At the outer end of a carbon wing tube with a 20.0 mm bore, a removable stop disc keeps the drone's last wing segment from sliding off, and this piece gives the disc something to be screwed to. Two 2.2 mm tapping screws, 11 mm apart across the tube's axis, reach 6.5 mm past the tube's end face; a hand that jerks the segment outward loads them with about 30 N. Another tube works like a piston inside this one, so air must be able to leave through the middle, where the disc has a 4 mm hole. Yearly need: 120.

Thin carbon tube gives screws no hold, so its end is filled with a nylon plug. The plug is 19.8 mm across, which leaves 0.1 mm for glue all round, and 10 mm long, so the screws end 3.5 mm short of its inner face. The glued area is π × 19.8 × 10 = 620 mm²; 30 N on it is next to nothing.

Two 1.7 mm holes, 5.5 mm either side of the axis, are pilots for the screws. A 4 mm hole in the middle lets the air out as the inner tube moves. The inner edge is chamfered by 0.4 mm to start into the tube and keep the glue in front of it.

No surface slides or seals, so the plug is sintered in PA12, upright, with all holes in place and no machining.

The model, in CadQuery:

```python
"""Middle spar plug."""

import cadquery as cq

LEAD_IN = 0.4
SMALL_PILOT = 1.7
MIDDLE_PLUG, SPAR_VENT = (19.8, 10), 4
STOP_SCREWS = ((5.5, 0), (-5.5, 0))

d, length = MIDDLE_PLUG
plug = (
    cq.Workplane("XY")
    .circle(d / 2)
    .extrude(-length)
    .faces("<Z")
    .edges()
    .chamfer(LEAD_IN)
    .faces(">Z")
    .workplane(origin=(0, 0, 0))
    .hole(SPAR_VENT)
    .pushPoints(STOP_SCREWS)
    .hole(SMALL_PILOT)
)

result = plug
```
